Distances run rearward from the motor's mounting face, where the output end starts.
- Job: carry a servo motor's rotor, brake hub and encoder, and drive the machine
- Output: 24 k6, 50 mm forward, centre hole DIN 332 D M8
- Seal lip for 30 mm, at about 5 mm
- Front bearing: bore 30, from 11.5 to 27.5 mm, with a 1.5 mm circlip and a shim in front
- Brake hub: bore 29.96, warmed on from the front, from 27.8 to 73 mm; key 8 x 7 x 20 centred at 58 mm
- Rotor core and end rings: bore 30, from 80 to 182 mm, fitted from the rear; key 8 x 7 x 90 centred at 131 mm
- Rear bearing: bore 20, from 202 to 216 mm
- Encoder: 8 mm taper 1:3 with M5 stud, at 218 mm
- Loads: 800 N across, 25 mm forward; 300 N inward; 24 N m; 6,000 rpm
- 10,000 a year

Pieces come on from both ends, so the shaft steps down both ways from a 40 mm collar between 73 and 80 mm. The hub stops on its front face, the core's front end ring on its rear one.

C45 is turned, keyseated, induction hardened under the seal's lip and ground. The rear bearing takes 190 N, so bending at the front end of the hub's keyseat is 190 x 161 mm = 31 N m. Even on a plain 26 mm section that is under 20 MPa.

The bearing seats are ground to k5. The core's seat is 30.06 mm, a press fit that centres the core while the key carries the torque. Behind it a 26 mm neck lets the core slide freely to its seat.

The seal's track is 29.96 mm, so the bearing and the hub pass it without scoring it. Each ground shoulder has a relief 2 mm wide and 0.2 mm deep. The tail is bored to the encoder's taper and tapped M5.

CAD program (build123d, mm):

```python
"""Shaft. Origin: the shoulder of the shaft end, flush with the mounting face. Z points forward, so what lies behind that face has a negative z."""

import math
from build123d import *

END_D, END_L = 24, 50  # DIN 748, k6
LEAD_IN = 0.6
FRONT_BORE = 30
FRONT_AT = -11.5
SHAFT_CLIP_D, SHAFT_CLIP_T, SHAFT_CLIP_GROOVE = 28.6, 1.5, 1.6  # DIN 471
SHAFT_SHIM_T = 0.3
BRAKE_AT = -33
BRAKE_L = 30
BRAKE_GAP = 0.3
ARMATURE_T = 4.5
LEAF_T = 1
HUB_DISC_T = 4.2
ARMATURE_AT = BRAKE_AT - BRAKE_L - BRAKE_GAP
COLLAR_AT = ARMATURE_AT - ARMATURE_T - LEAF_T - HUB_DISC_T
STACK_AT = -86
STACK_L = 90
STACK_MIDDLE, STACK_END = STACK_AT - STACK_L / 2, STACK_AT - STACK_L
CORE_BORE = 30
KEY_W = 8
KEY_SHAFT_DEPTH = 4
CORE_KEY_L, HUB_KEY_L, HUB_KEY_AT = 90, 20, -58  # one fills the core's keyway, the other weighs what the hub's keyway lacks
BALANCE_T = 6
PRESS_FIT = 0.06
COLLAR_D, NECK_D, K_FIT = 40, 26, 0.01
TRACK_D = FRONT_BORE - 0.04  # the bearing and the brake's hub pass the seal's track without scoring it
CORE_SEAT_END = STACK_END - BALANCE_T - 1
REAR_BORE = 20
REAR_W = 14
REAR_AT = -202
WAVE_H = 2
TAIL_AT = REAR_AT - REAR_W - WAVE_H
TAPER_D, TAPER_L, TAPER_END_D, STUD_D, STUD_L = 8, 6, 6, 5, 7  # the encoder's 1:3 taper
CENTRE_THREAD, CENTRE_DEPTH, CENTRE_RELIEF, CENTRE_MOUTH = 8, 19, 8.4, 12.2  # DIN 332 D M8
TAP_DRILL = {3: 2.5, 4: 3.3, 5: 4.2, 8: 6.8}
PITCH = {3: 0.5, 4: 0.7, 5: 0.8, 8: 1.25}
TOP = (Align.CENTER, Align.CENTER, Align.MAX)


def slope(angle):
    return math.tan(math.radians(angle))


def half_section(*corners):
    """A section to revolve about Z, through corners (radius, z) or (radius, z, fillet)."""
    with BuildSketch(Plane.XZ) as section:
        Polygon(*[corner[:2] for corner in corners], align=None)
        for r, z, *radius in corners:
            if radius:
                fillet(section.vertices().sort_by_distance((r, z, 0))[0], radius[0])
    return section.sketch


def ring_section(bore, outside, low, high):
    return half_section((bore / 2, low), (outside / 2, low), (outside / 2, high), (bore / 2, high))


def drill_depth(thread, depth):
    """The full diameter of a blind tap drill goes three pitches past the thread."""
    return depth + 3 * PITCH[thread]


def tapped_hole(thread, depth):
    """A blind tapped hole from z = 0 downward, with the point of a 140 degree drill."""
    core, floor = TAP_DRILL[thread] / 2, -drill_depth(thread, depth)
    section = half_section((0, 0), (thread / 2, 0), (thread / 2, -depth), (core, -depth), (core, floor), (0, floor - core * slope(20)))
    return Solid.revolve(section.face(), 360, Axis.Z)


TAPER_SEAT_D = TAPER_D - (TAPER_L + 1) * (TAPER_D - TAPER_END_D) / TAPER_L
SHAFT_CLIP_AT = FRONT_AT + SHAFT_SHIM_T + SHAFT_CLIP_T  # the groove's loaded flank
KEYSEATS = [(HUB_KEY_AT, HUB_KEY_L, FRONT_BORE / 2 - KEY_SHAFT_DEPTH),  # middle, length, floor
            (STACK_MIDDLE, CORE_KEY_L, CORE_BORE / 2 - KEY_SHAFT_DEPTH)]


def shaft_front_corners():
    """From the shaft end to the collar: output end, seal track and front bearing seat."""
    end, seat, collar = (END_D + K_FIT) / 2, (FRONT_BORE + K_FIT) / 2, COLLAR_D / 2
    return [(end - 1, END_L), (end, END_L - 1), (end, 0), (seat - 0.8, 0), (seat, -2), (seat, COLLAR_AT), (collar - 0.5, COLLAR_AT), (collar, COLLAR_AT - 0.5)]


def shaft_rear_corners():
    """From the tail to the collar: rear bearing seat, neck and the seat of the core."""
    seat, neck, core, collar = (REAR_BORE + K_FIT) / 2, NECK_D / 2, (CORE_BORE + PRESS_FIT) / 2, COLLAR_D / 2
    stop = STACK_AT + BALANCE_T
    return [(seat - LEAD_IN, TAIL_AT), (seat, TAIL_AT + 1), (seat, REAR_AT), (neck - 0.3, REAR_AT), (neck, REAR_AT + 0.3),
            (neck, CORE_SEAT_END - 2), (core - LEAD_IN, CORE_SEAT_END - 2), (core, CORE_SEAT_END), (core, stop), (collar - 0.5, stop), (collar, stop + 0.5)]


RELIEF_W, RELIEF_DEPTH = 2, 0.2  # at each ground shoulder; square where DIN 509 has a radius
RELIEFS = [(END_D, 0), (FRONT_BORE, COLLAR_AT), (CORE_BORE, STACK_AT + BALANCE_T - RELIEF_W), (REAR_BORE, REAR_AT - RELIEF_W)]  # diameter, rear edge
CENTRE_CONE = (CENTRE_MOUTH - CENTRE_RELIEF) / 2 / slope(30)
CENTRE_RELIEF_L, STUD_DEPTH = 6, TAPER_L + STUD_L + 3

with BuildPart() as shaft:
    revolve(half_section((0, END_L), *shaft_front_corners(), *shaft_rear_corners()[::-1], (0, TAIL_AT)), Axis.Z)
    revolve(ring_section(SHAFT_CLIP_D, COLLAR_D, SHAFT_CLIP_AT - SHAFT_CLIP_GROOVE, SHAFT_CLIP_AT), Axis.Z, mode=Mode.SUBTRACT)
    revolve(ring_section(TRACK_D, COLLAR_D, SHAFT_CLIP_AT, 0), Axis.Z, mode=Mode.SUBTRACT)
    for diameter, edge in RELIEFS:
        revolve(ring_section(diameter - 2 * RELIEF_DEPTH, diameter + 1, edge, edge + RELIEF_W), Axis.Z, mode=Mode.SUBTRACT)
    with Locations((0, 0, END_L)):
        add(tapped_hole(CENTRE_THREAD, CENTRE_DEPTH), mode=Mode.SUBTRACT)
        Cone(CENTRE_RELIEF / 2, CENTRE_MOUTH / 2, CENTRE_CONE, align=TOP, mode=Mode.SUBTRACT)
        Cylinder(CENTRE_RELIEF / 2, CENTRE_RELIEF_L, align=TOP, mode=Mode.SUBTRACT)
    with Locations(Plane((0, 0, TAIL_AT), z_dir=(0, 0, -1))):
        add(tapped_hole(STUD_D, STUD_DEPTH), mode=Mode.SUBTRACT)
        Cone(TAPER_SEAT_D / 2, TAPER_D / 2, TAPER_L + 1, align=TOP, mode=Mode.SUBTRACT)
    for middle, length, floor in KEYSEATS:
        with BuildSketch(Plane((floor, 0, middle), x_dir=(0, 0, 1), z_dir=(1, 0, 0))):
            SlotOverall(length, KEY_W)
        extrude(amount=KEY_W, mode=Mode.SUBTRACT)

result = shaft.part
```
